The front half of a splash-proof 63 A cable plug, 20,000 a year; datum is the shroud's floor, angles run from opposite the key. Its socket needs a shroud 69.5 mm outside, 61.5 inside and 67 deep, a key 8 wide and 16 long to radius 40.75, and a flange for its lid; from behind come a contact carrier with a hexagonal face 51.1 across flats, corners from 45°, tabs at the 105°, 165°, 285° and 345° corners, 8.4 wide (5.4 at 285°), to radius 29.4 and a 67.4 rim with slots 7.6 wide at 135° and 315°, open outwards from radius 25.6, and two cover feet 14 back at radius 29.4, 135° and 315°, for 3.5 x 13 screws. The grip brings a two-start 76 x 3 thread 11.8 to 21 back, a 79.2 seal bore for a 2 mm O-ring, and at 45° and 225° stop dogs 4.6 back and slides 11.6 wide, radius 42.6 to 46.2, ending 2 back; pins load it with 275 N.

The shell takes knocks and carries the pins' load, so it is unfilled PA6 V0, injection moulded. A core forms the bore, which widens towards the mouth, and two splits form the outside and the key.

The floor is 3 mm thick, with a hexagonal window 51.5 mm across flats and a notch at each corner, narrower at 285°. The narrow notch stops a wide tab, and where a corner without a tab comes to it the bosses stop the rim, so the carrier fits one way only.

The spigot has a 76 mm seal land ahead of the thread. With the 79.2 mm bore that leaves 1.6 mm for the 2 mm cord, a 20% squeeze. A turning sleeve in the mould forms land and thread without a parting line.

The flange is 102 mm across and 4 mm thick. Its pockets take the slides with 0.6 mm each side, and dogs 2.4 mm high stop the grip where slides and pockets line up. Two 7 mm bosses, tied to the spigot by ribs, take the cover screws.

CAD program (CadQuery, mm):

```python
"""Front shell."""

from math import radians, tan
import cadquery as cq

DRAFT, PLAY = 0.6, 0.2
SHROUD_R, BORE_R, MOUTH_R, SHROUD_L = 34.75, 30.75, 31.7, 67
KEY_W, KEY_R, KEY_L = 8, 40.75, 16
FLANGE_R, FLANGE_T, NOTCH_W = 51, 4, 28
COLLAR_R, JOINT_Z, JOINT_GAP = 42, -7, 0.4  # the gap takes up the thread's scatter
FIELD_W, FIELD_L, FIELD_Z = 15, 39, 36
FLOOR_T, WINDOW_AF, WINDOW_TURN = 3, 51.5, 45
CODE_R = 30.2
CODE_W = 10
CODE_TABS = {105: CODE_W, 165: CODE_W, 345: CODE_W, 285: 7}  # the narrow tab lets the carrier in at 6 h only
SPIGOT_D = 76
SPIGOT_BORE_R = 34.2
SPIGOT_Z = -20
SEAL_R = 39.6
GROOVE_R = 40.6
SEAL_Z = -8.6
DOG_X, DOG_W, DOG_L, DOG_H = 47.2, 3, 8, 2.4
BOSS_AT, BOSS_D, BOSS_Z, BOSS_TURN = 29.4, 7, -14, 135
CARRIER_SCREW = (3.5, 13)
GRIP_TURN = 45
SLIDE_W = 11.6
NOSE_Z = -2
SLIDE_PLAY = 0.3
COLLAR_Z = JOINT_Z + JOINT_GAP


def lean(length):
    """What the draft takes off over this length."""
    return abs(length) * tan(radians(DRAFT))


def level(z):
    return cq.Workplane("XY", origin=(0, 0, z))


def turned(*points):
    """An outline of (r, z) points, revolved about z."""
    return cq.Workplane("XZ").polyline(points).close().revolve(360, (0, 0, 0), (0, 1, 0))


def lock_pockets():
    """Pockets in the flange for the noses of the slides"""
    depth = FLANGE_T + NOSE_Z + JOINT_GAP
    collar = level(-FLANGE_T).circle(COLLAR_R).extrude(depth, taper=-DRAFT)
    return (
        level(-FLANGE_T)
        .rect(2 * (DOG_X - PLAY), SLIDE_W + 4 * SLIDE_PLAY)
        .extrude(depth, taper=DRAFT)
        .cut(collar)
        .rotate((0, 0, 0), (0, 0, 1), GRIP_TURN)
    )


# Shroud, flange, cored collar, seal shoulder, threaded spigot and floor
shell = turned((0, 0), (BORE_R, 0), (MOUTH_R, SHROUD_L), (SHROUD_R, SHROUD_L), (SHROUD_R, 0), (FLANGE_R, -0.3),
               (FLANGE_R, -FLANGE_T), (COLLAR_R, -FLANGE_T), (COLLAR_R - lean(COLLAR_Z), COLLAR_Z), (GROOVE_R, COLLAR_Z), (GROOVE_R, -FLANGE_T),
               (SEAL_R - PLAY, -FLANGE_T), (SEAL_R - PLAY - lean(SEAL_Z), SEAL_Z), (SPIGOT_D / 2, SEAL_Z), (SPIGOT_D / 2, SPIGOT_Z),
               (SPIGOT_BORE_R + lean(SPIGOT_Z), SPIGOT_Z), (SPIGOT_BORE_R, -FLOOR_T), (0, -FLOOR_T))
rims = [(MOUTH_R, SHROUD_L), (SHROUD_R, 0), (FLANGE_R, -0.3)]
shell = (
    shell.edges("%CIRCLE")
    .filter(lambda e: (round(e.radius(), 3), round(e.Center().z, 3)) in rims)
    .fillet(0.8)
)

# Key, hollowed from both sides
key = (
    level(SHROUD_L)
    .pushPoints([(KEY_W - KEY_R, 0)])
    .slot2D(2 * KEY_W, KEY_W)
    .extrude(-KEY_L)
    .cut(level(SHROUD_L).circle(SHROUD_R - 1).extrude(-KEY_L))
)
shell = shell.union(key)
flare = KEY_W / 2 * tan(radians(2))
for side in (1, -1):
    hollow = (
        cq.Workplane(cq.Plane((-SHROUD_R - 1.3, side, SHROUD_L - KEY_L / 2), (1, 0, 0), (0, side, 0)))
        .rect(2.2, KEY_L - 5)
        .workplane(offset=KEY_W / 2)
        .rect(2.2 + 2 * flare, KEY_L - 5 + 2 * flare)
        .loft(ruled=True)
    )
    shell = shell.cut(hollow)

# Shallow rating field
field = (
    cq.Workplane("XZ", origin=(0, BORE_R, FIELD_Z))
    .rect(FIELD_W, FIELD_L)
    .extrude(-6)
    .edges("|Y")
    .fillet(2)
    .cut(cq.Workplane("XY").circle(SHROUD_R - 0.3).extrude(SHROUD_L))
)
shell = shell.cut(field)

# Flange notches
notch_outer = (NOTCH_W + 1) / 2
notch_inner = notch_outer - 14 / tan(radians(82))
notches = (
    cq.Workplane("XY")
    .polyline([
        (-notch_inner, FLANGE_R - 11),
        (notch_inner, FLANGE_R - 11),
        (notch_outer, FLANGE_R + 3),
        (-notch_outer, FLANGE_R + 3),
    ])
    .close()
    .extrude(-FLANGE_T)
    .mirror("XZ", union=True)
    .cut(cq.Workplane("XY").circle(COLLAR_R).extrude(-FLANGE_T))
)
shell = shell.cut(notches)

# Two dogs stop the grip where its slides face their pockets
dogs = (
    level(-FLANGE_T)
    .polarArray(DOG_X, GRIP_TURN, 360, 2)
    .rect(DOG_W, DOG_L, centered=False)
    .extrude(-DOG_H)
)
shell = shell.union(dogs)

# Six-sided window for the carrier, notched at each corner
window = (
    cq.Workplane("XY")
    .polygon(6, WINDOW_AF / cq.Vector(1, 0, 0).dot(cq.Vector(3 ** 0.5 / 2, 0.5, 0)))
    .extrude(-FLOOR_T)
    .rotate((0, 0, 0), (0, 0, 1), WINDOW_TURN)
)
for angle in range(WINDOW_TURN, 360, 60):
    tab = (
        level(-FLOOR_T)
        .box(CODE_R, CODE_TABS.get(angle, CODE_W), FLOOR_T, centered=(False, True, False))
        .rotate((0, 0, 0), (0, 0, 1), angle)
    )
    window = window.union(tab)
shell = shell.cut(window)
shell = shell.cut(lock_pockets())

# Screw bosses, each tied to the spigot by a rib
bosses = (
    level(-FLOOR_T)
    .polarArray(BOSS_AT, BOSS_TURN, 360, 2)
    .circle(BOSS_D / 2)
    .extrude(BOSS_Z + FLOOR_T, taper=DRAFT)
)
ribs = (
    level(-FLOOR_T)
    .polarArray(SPIGOT_BORE_R - 0.5, BOSS_TURN, 360, 2)
    .rect(4, 1.8)
    .extrude(BOSS_Z + FLOOR_T + 1, taper=DRAFT)
)
screw_holes = (
    level(BOSS_Z)
    .polarArray(BOSS_AT, BOSS_TURN, 360, 2)
    .circle(0.4 * CARRIER_SCREW[0])
    .extrude(-BOSS_Z - FLOOR_T, taper=DRAFT)
)
shell = shell.union(bosses).union(ribs).cut(screw_holes)

result = shell
```
